Fitters tighten four M4 screws from the front of a motor and can't reach behind it. We need one part that takes all four, can't turn, and stays on the motor when it's off the machine.

The screws sit on a 47.14 mm square and come through a 3 mm bracket and a 4.8 mm flange. Behind the flange the motor's body is 56.4 square, with its corners rounded off by a 64.2 diameter circle about the axis, and each corner cut back by a flute to 19.2 from both centrelines, root radius 3. The part must slide along that body by hand, up to the flange. At the other end of the body, a soft stop on one side stands 29.6 from the axis. Keep within 37 of the axis to each side. The joint resists 60 N of belt pull. 10,000 a year, indoors.

A frame round the body answers all three needs. Its lugs fill the flutes, so it can't turn, and it is caught between the flange and the soft stop. It is die-cast in A380, since the stepped window would be slow to mill at this volume.

Play to the body is 0.25 all round. The lugs reach in to 19.45 from the centrelines, which leaves about 2 mm of metal beside each M4 thread. At 6 mm thick the plate gives one and a half diameters of thread, less a small countersink that starts the screw.

The frame is 60.5 square. Its sides only link the lugs, so they are 1.8 thick at the front and 1.5 at the back, after 1° of draft outside and 1.5° in the window. Even at its wide end the window is 28.6 from the axis, so the stop still catches it by 1 mm, less the 0.25 of play.

The model, in CadQuery:

```python
"""Nut plate."""

import cadquery as cq

FRAME = 56.4
NOTCH = 19.2  # from the axis to the flutes that clear the mounting screws
NOTCH_R = 3
MOUNT_SQUARE = 47.14
DRAFT_OUT, DRAFT_IN = 1, 2
PLATE = 60.5
PLATE_T = 6
PLATE_R = 5
PLATE_PLAY, PLATE_DRAFT, PLATE_THREAD, PLATE_CORE = 0.25, 1.5, 4, 2.6
WINDOW_R = 2


def nut_plate_casting():
    """Parted at its front face, z = 0."""
    span, lug = FRAME + 2 * PLATE_PLAY, 2 * (NOTCH + PLATE_PLAY)
    inner = lug / 2 + 0.1
    window = (
        cq.Sketch()
        .rect(span, lug)
        .rect(lug, span)
        .clean()
        .vertices(cq.selectors.BoxSelector((-inner, -inner, -1), (inner, inner, 1)))
        .fillet(NOTCH_R - PLATE_PLAY)
        .reset()
        .vertices(">X or <X or >Y or <Y")
        .fillet(WINDOW_R)
        .reset()
    )
    outline = cq.Sketch().rect(PLATE, PLATE).vertices().fillet(PLATE_R).reset()
    opening = cq.Workplane("XY").placeSketch(window).extrude(PLATE_T, taper=-PLATE_DRAFT)
    cores = (  # cored, then drilled and tapped
        cq.Workplane("XY")
        .rarray(MOUNT_SQUARE, MOUNT_SQUARE, 2, 2)
        .circle(PLATE_CORE / 2)
        .extrude(PLATE_T, taper=-DRAFT_IN)
    )
    return (
        cq.Workplane("XY")
        .placeSketch(outline)
        .extrude(PLATE_T, taper=DRAFT_OUT)
        .cut(opening)
        .cut(cores)
    )


result = (
    nut_plate_casting()
    .faces("<Z")
    .workplane(origin=(0, 0, 0))
    .rarray(MOUNT_SQUARE, MOUNT_SQUARE, 2, 2)
    .cskHole(PLATE_THREAD, PLATE_THREAD + 2 * 0.4, 90)
)
```
